The side brush of a robot vacuum cleaner is driven through a flat, closed gearbox, and this part closes the box and carries the motor on its outside. Taking the motor's axis and mounting face as datum, with x toward the brush: the motor is 32 mm across, with a 6.4 mm boss and two M2.5 holes at y ±8.5 mm; 2 mm gear pins stand at x 12.5 and 25 mm, their gears starting 3.4 and 7.2 mm inside the face; the output shaft at x 37.5 mm runs in a bush 7 mm outside and 4 mm long, whose inner end lies 6.8 mm deep. The box's rim lies 2 mm inside the face, follows two 13.3 mm radii about motor and output, and has bosses of 5 mm for 2.2 mm tapping screws at x 14.5, y ±15.8 and at x 53.3, y 0. When hair jams the brush, the output gear's teeth press with 16 N; 200,000 a year, in dusty air.

Everything that sets the gears' centre distances on the motor's side belongs in one piece, so the lid is also the motor plate. It is an ABS moulding that opens straight, with a plate 2 mm thick.

The motor's boss centres in a 6.5 mm hole. Two bosses of 4.4 mm carry the pins, pressed into 1.97 mm holes; they end 0.2 mm short of the gears and so also set the gears' height. The second pin stands in the taller boss, which holds it over 4.4 mm.

For the output's bush there is a 10.4 mm boss. Eight crush ribs grip the bush with 0.06 mm interference, so normal variation of the bush doesn't split the plastic.

The outline follows the box, with an ear at each screw. The motor overhangs the plate by 2.7 mm, but the two ears beside it lie 21.4 mm from its axis, which leaves a screwdriver free access past the can.

CAD program (CadQuery, mm):

```python
"""Brush cover, drawn in the gearbox's frame: the origin lies on the output's axis, 17.6 mm inside the motor's face; x points to the motor and z out of the box."""

import math
import cadquery as cq

WALL = 2
DRAFT = 1
RIB_DRAFT = 0.6
PLAY = 0.25
SIDES = (1, -1)  # left, right
SMALL_CLEAR = 2.5
SMALL_BOSS = 5
MODULE = 0.5
PINION_TEETH, BRUSH_TEETH = 12, 38
BRUSH_STEP = MODULE * (PINION_TEETH + BRUSH_TEETH) / 2
PIN_D = 2
PIN_BOSS = 4.4
CASE_H = 15.6
GEAR_ZS = (3.4, 7.2)
PIN_ZS, STUB_TOP = (1, 2.6), 6.8
STUB_BUSH = (4, 7, 4)
BUSH_WALL = 1.7
END_PLAY = 0.2
ABS_PRESS = 0.03
SEAT_RIBS, SEAT_RIB_W, SEAT_PLAY, BUSH_PRESS = 8, 0.8, 0.3, 0.06  # the ribs' crests yield, and spare the boss
BRUSH_MOTOR = dict(boss_d=6.4, screw=2.5, screw_pitch=17)  # RF-500
BRUSH_CASE_R = 13.3
BRUSH_EARS = ((-15.8, 0), (23, 15.8), (23, -15.8))

MOTOR_X = 3 * BRUSH_STEP
TOP = CASE_H + WALL


def slope(angle):
    return math.tan(math.radians(angle))


def turned(x, *profile):
    """A profile (r, depth below the motor's face) revolved about the upright axis at x."""
    return (
        cq.Workplane("XZ", origin=(x, 0, TOP))
        .polyline([(r, -depth) for r, depth in profile])
        .close()
        .revolve(360, (0, 0, 0), (0, 1, 0))
    )


def boss(x, diameter, top):
    """A drafted boss that stands on the inside of the wall."""
    r = diameter / 2
    return turned(x, (0, WALL), (r, WALL), (r - (top - WALL) * slope(DRAFT), top), (0, top))


def hole(x, diameter, z0, z1, lead=0.3):
    """A cored hole from z0 to z1, with a lead-in at z0."""
    r = diameter / 2
    return turned(x, (0, z0), (r + lead, z0), (r, z0 + math.copysign(lead, z1 - z0)), (r, z1), (0, z1))


def bush_seat(bush, x, z0, z1):
    """A drafted seat that ends at a shoulder; its straight crush ribs grip the bush over their whole length."""
    grip = bush[1] - BUSH_PRESS
    r, depth = (bush[1] + SEAT_PLAY) / 2, z0 - z1
    mouth = grip / 2 + 0.4
    ribs = (
        cq.Workplane("XY", origin=(x, 0, TOP - z0))
        .polarArray((grip / 2 + bush[1]) / 2, 0, 360, SEAT_RIBS)
        .rect(bush[1] - grip / 2, SEAT_RIB_W)
        .extrude(depth)
    )
    return (
        turned(x, (0, z0), (r, z0), (r - depth * slope(RIB_DRAFT), z1), (0, z1))
        .cut(ribs)
        .union(turned(x, (0, z0), (mouth, z0), (mouth - 0.5, z0 - 0.5), (0, z0 - 0.5)))
    )


# The plate and its lugs
ear_x, ear_y = BRUSH_EARS[1]
plate = cq.Workplane("XY", origin=(0, 0, CASE_H))
cover = (
    plate.center(MOTOR_X / 2, 0)
    .slot2D(MOTOR_X + 2 * BRUSH_CASE_R, 2 * BRUSH_CASE_R)
    .extrude(WALL)
    .union(plate.center(BRUSH_EARS[0][0] + 2, 0).slot2D(4 + SMALL_BOSS, SMALL_BOSS).extrude(WALL))
    .union(
        plate.pushPoints([(ear_x, side * 0.85 * ear_y) for side in SIDES])
        .slot2D(0.3 * ear_y + SMALL_BOSS, SMALL_BOSS, 90)
        .extrude(WALL)
    )
)

# Two press seats for pins
for k, (gear_z, pin_z) in enumerate(zip(GEAR_ZS, PIN_ZS), 1):
    x = MOTOR_X - k * BRUSH_STEP
    cover = cover.union(boss(x, PIN_BOSS, gear_z - END_PLAY))
    cover = cover.cut(hole(x, PIN_D - ABS_PRESS, gear_z - END_PLAY, pin_z))

# The seat of the stub's bush
shoulder = STUB_TOP - STUB_BUSH[2]
stub_r = (STUB_BUSH[0] + 1) / 2
cover = (
    cover.union(boss(0, STUB_BUSH[1] + 2 * BUSH_WALL, STUB_TOP))
    .cut(bush_seat(STUB_BUSH, 0, STUB_TOP, shoulder))
    .cut(turned(0, (0, shoulder), (stub_r, shoulder), (stub_r - (shoulder - WALL) * slope(DRAFT), WALL), (0, WALL)))
)

# Holes for the motor's boss and screws, and in the ears
cover = (
    cover.cut(hole(MOTOR_X, BRUSH_MOTOR["boss_d"] + 0.1, 0, WALL))
    .copyWorkplane(cq.Workplane("XY", origin=(0, 0, TOP)))
    .pushPoints([(MOTOR_X, side * BRUSH_MOTOR["screw_pitch"] / 2) for side in SIDES])
    .hole(BRUSH_MOTOR["screw"] + PLAY)
    .copyWorkplane(cq.Workplane("XY", origin=(0, 0, TOP)))
    .pushPoints(BRUSH_EARS)
    .hole(SMALL_CLEAR)
)

result = cover
```
